- Sliding, insulating support for a specimen stage in a vacuum chamber. 100 a year.
- Datum: top of the earthed baseplate, 21 mm thick.
- Guide: 11.0 mm bore in an earthed post, up to z 27.
- Seal: 11 × 2.5 O-ring in a 14.9 mm bore, z −18 to −15.
- Travel 35 mm. At the bottom, a stop ring under the stage rests on the post; the stem itself must stop the upward travel.
- Stop ring (3 mm thick) and stage floor (2 mm) have 8 mm holes and are clamped down by a nut.
- A 4 mm rod at 3 kV runs through the stem in tension. Below, a 10 mm sleeve bears on the stem's end, in air; a 4 × 1.5 O-ring seals the rod there.
- A fixed 2.8 mm dog at z 23, its tip 4.0 mm from the axis, must stop rotation.
- Air pushes the stem up with about 9.5 N.

The stem must insulate 3 kV, slide through a seal and not outgas much, which points to PEEK. The 4.2 mm bore is gun-drilled through the 102.5 mm length first, and the outside is turned true to it.

At 10.92 mm it has 0.08 mm of play in the post and squeezes the O-ring by 20%. The spigot is 4.5 mm long, shorter than the 5 mm stack on it, so the nut clamps the stage and not the spigot.

An 18 mm collar at the foot meets the baseplate as the upper stop. It is cut into three ribs, which make the surface path from sleeve to baseplate 33 mm.

A milled keyway, 3 mm wide and 1.8 mm deep, takes the dog over the whole travel. At the lowest setting it ends 1 mm above the seal's groove, so it never opens a leak. The lower end is recessed 6.3 × 1.9 mm for the rod's seal.

CAD program (FreeCAD, mm):

```python
"""Stem, upright. Its z 0 is the shoulder under the stop ring, which travels from 27 to 62 above the baseplate's top.

DECK (the baseplate's underside) and STAGE_Z are heights above the bench.
"""

import FreeCAD as App
import Part
from FreeCAD import Vector

DECK = 86
STEP_H = 4
LAND = 17
BASE_H = LAND + STEP_H
POST_H = 27
POST_BORE = 11
STEM_D, SPIGOT_D, SPIGOT_H, COLLAR_D, RIB = POST_BORE - 0.08, 8, 4.5, 18, 3
COLLAR_H = 5 * RIB
ROD_BORE = 4.2
ROD_SEAL = (6.3, 1.9)
STAGE_Z, STAGE_UP = 157, 12  # at the stem's shoulder
STAGE_DOWN, STEM_L = STAGE_Z - DECK - BASE_H - POST_H, STAGE_Z - DECK + STAGE_UP
GUIDE_Z = 23
KEYWAY = (3, 1.8)
KEYWAY_Z = (GUIDE_Z - POST_H - STAGE_DOWN - STAGE_UP - 0.5, GUIDE_Z - POST_H + 0.5)  # runs past both stops, and stays above the seal


def rod(d, z0, z1):
    return Part.makeCylinder(d / 2, z1 - z0, Vector(0, 0, z0))


def slot(width, z0, z1, y):
    """An upright slot face at that y, with its end arcs centred at z0 and z1."""
    r = width / 2
    a, b = Vector(-r, y, z0), Vector(-r, y, z1)
    c, d = Vector(r, y, z1), Vector(r, y, z0)
    return Part.Face(Part.Wire([
        Part.LineSegment(a, b).toShape(),
        Part.Arc(b, Vector(0, y, z1 + r), c).toShape(),
        Part.LineSegment(c, d).toShape(),
        Part.Arc(d, Vector(0, y, z0 - r), a).toShape(),
    ]))


end = -STEM_L - COLLAR_H
stem = rod(STEM_D, end, 0)
stem = stem.makeChamfer(0.4, [e for e in stem.Edges if abs(e.CenterOfMass.z) < 1e-3])
spigot = rod(SPIGOT_D - 0.05, 0, SPIGOT_H)
ribs = [rod(COLLAR_D, end + 2 * k * RIB, end + (2 * k + 1) * RIB) for k in range(3)]  # upper stop; its ribs give 33 of creepage for 3 kV
stem = stem.multiFuse([spigot] + ribs).removeSplitter()
stem = stem.cut(rod(ROD_BORE, end, SPIGOT_H))
stem = stem.cut(rod(ROD_SEAL[0], end, end + ROD_SEAL[1]))

# keeps the stage from winding up its lead
keyway = slot(KEYWAY[0], KEYWAY_Z[0], KEYWAY_Z[1], STEM_D / 2 - KEYWAY[1])
stem = stem.cut(keyway.extrude(Vector(0, KEYWAY[1] + 1, 0)))  # runs out past the surface

result = stem
Part.show(result)
```
